A ring must clamp the outer ring of a 6204 bearing (47 outside) in the end shield of a motor, on the side that faces the winding. Take the bearing's rear face as datum: the hub round it ends 0.2 short of that face, and the coils' insulation begins 6 mm behind it. Three M4 screws come through the end shield from the front, on a 56 mm circle at 120°, and nobody can reach behind the ring once the shield is on. The shaft turns inside with a 27 mm shoulder, and the shield leaves 82 mm across. The gearing pulls axially with up to 265 N either way. It is dry there; 2,000 are made a year.

With no access from behind, nuts are out, so the ring itself must hold the threads. That calls for steel: S235 plate, laser-cut, then drilled and tapped in a jig and zinc-plated.

At 4 mm it gives each M4 screw one diameter of thread and leaves 2 mm to the coils' insulation. The bore of 41 covers 3 mm of the bearing's outer ring all round and stays 7 mm clear of the turning shoulder. The outside of 68 leaves 4 mm of metal beyond the threads.

The plate stays flat. Because the bearing stands 0.2 proud of its hub, the screws press the ring on the bearing and not on the hub, and the bearing can't shift when the axial force reverses.

The model, in build123d:

```python
"""Bearing keeper."""

import math
from build123d import *

KEEPER_D = 68
KEEPER_BORE = 41
KEEPER_T = 4
KEEPER_CIRCLE, KEEPER_ANGLES = 56, (30, 150, 270)


def polar(radius, angle):
    return radius * math.cos(math.radians(angle)), radius * math.sin(math.radians(angle))


KEEPER_SCREWS = [polar(KEEPER_CIRCLE / 2, a) for a in KEEPER_ANGLES]

with BuildPart() as keeper:
    with BuildSketch():
        Circle(KEEPER_D / 2)
        Circle(KEEPER_BORE / 2, mode=Mode.SUBTRACT)
    extrude(amount=KEEPER_T)
    with Locations(*KEEPER_SCREWS):
        Hole(4 / 2)

result = keeper.part
```
